When the platform of an under-rack robot rises, fingers must not reach the linkage below. A guard hangs from the lift frame and moves with it; this is its front half. 300 a year.

Positions are from the wheel axle, the centre line and the floor, with the lift down.

- Frame edge to follow: a nose 150 mm ahead, 236 wide; 45° flanks back to 97 ahead; then sides 171 mm from the centre line
- The frame is 12.7 mm thick, its top at 180. M4 threads in its sides: 70 ahead and 30 behind, at height 173.7
- The rear half begins 60.25 behind the axle
- A fixed collar surrounds the guard, its face 5.2 mm outside the frame's edge and its top at 180. Screw heads 2.2 high pass inside it
- Stroke 60 mm; at the top the guard must still overlap the collar by 5 mm
- A linkage rod reaches up to 110 under the nose
- The platform rests on the frame's top

Two heights bracket the lower edge. The rod below reaches 110, and an overlap of 5 mm at full lift needs the edge no higher than 180 − 5 − 60 = 115. I set it at 112, so at full lift it stands at 172, 8 mm inside the collar. The top edge stops at 179.5, half a millimetre below the platform's seat.

Thin sheet suits the narrow gap: 1.21 mm leaves 4 mm to the collar, and the screw heads still pass with 1.8. The skirt carries nothing but itself, so DC01, which bends easily, is enough. It is powder-coated against rust.

The blank is laser-cut and takes four 45° bends, made from the ends inward. They follow the frame's nose and flanks, so the sheet lies flat on the frame's edge. Two 4.5 mm holes in each side take the M4 screws. It ends 59.75 behind the axle, half a millimetre short of the rear half.

The model, in FreeCAD:

```python
"""Front skirt."""

import math
import FreeCAD as App
import Part
from FreeCAD import Vector

PLATFORM_SEAT = 180
FRAME_T, FRAME_FRONT, FRAME_REAR, FRAME_HALF_W, FRAME_V, FRAME_CHAMFER = 12.7, -150, 253, 171, 268, (19, 67)
SKIRT_T = 1.21
SKIRT_BOTTOM = 112
SKIRT_SPLIT = 60
SKIRT_SCREW_XS = (-70, 30, 90, 200)
FRAME_BOTTOM = PLATFORM_SEAT - FRAME_T
BEND_R = 2.5
CLEARANCE_HOLE = {3: 3.4, 4: 4.5, 5: 5.5, 6: 6.6, 8: 9}


def polar(radius, degrees, about=(0, 0)):
    return about[0] + radius * math.cos(math.radians(degrees)), about[1] + radius * math.sin(math.radians(degrees))


def bearing_to(a, b):
    return math.degrees(math.atan2(b[1] - a[1], b[0] - a[0]))


def both(points):
    """Each point, and its image on the other side of the robot."""
    return [(p[0], side * p[1], *p[2:]) for p in points for side in (-1, 1)]


def frame_corners(out=0):
    """The lift frame's corners on the right side, front to rear; the skirt and the covers' collar follow them."""
    corners = [(FRAME_FRONT, FRAME_V + FRAME_FRONT), (FRAME_HALF_W - FRAME_V, FRAME_HALF_W), (FRAME_REAR - FRAME_CHAMFER[0], FRAME_HALF_W), (FRAME_REAR, FRAME_HALF_W - FRAME_CHAMFER[1])]
    ways = [90, *(bearing_to(a, b) for a, b in zip(corners, corners[1:])), -90]
    return [polar(out / math.cos(math.radians(before - after) / 2), (before + after) / 2 + 90, corner) for corner, before, after in zip(corners, ways, ways[1:])]


SKIRT_SCREWS = both([(x, FRAME_HALF_W, FRAME_BOTTOM + FRAME_T / 2) for x in SKIRT_SCREW_XS])


def skirt_line(front, out):
    corners = frame_corners(out)
    side = [(SKIRT_SPLIT + (-0.25 if front else 0.25), FRAME_HALF_W + out), *(corners[1::-1] if front else corners[2:])]
    return [(x, -y) for x, y in side] + side[::-1]


def skirt_block(front, out, radius):
    """The full block inside the skirt line, with its bends rounded."""
    points = [Vector(x, y, SKIRT_BOTTOM) for x, y in skirt_line(front, out)]
    height = PLATFORM_SEAT - 0.5 - SKIRT_BOTTOM
    block = Part.Face(Part.makePolygon(points + points[:1])).extrude(Vector(0, 0, height))
    # the upright edges, except those at the split
    bends = [e for e in block.Edges
             if abs(e.CenterOfMass.z - SKIRT_BOTTOM - height / 2) < 0.01
             and abs(e.CenterOfMass.x - SKIRT_SPLIT) > 1]
    return block.makeFillet(radius, bends)


front = True

skirt = skirt_block(front, SKIRT_T, BEND_R + SKIRT_T).cut(skirt_block(front, 0, BEND_R))
for x, y, z in SKIRT_SCREWS:
    skirt = skirt.cut(Part.makeCylinder(CLEARANCE_HOLE[4] / 2, 2 * SKIRT_T, Vector(x, y, z), Vector(0, y, 0)))

result = skirt
Part.show(result)
```
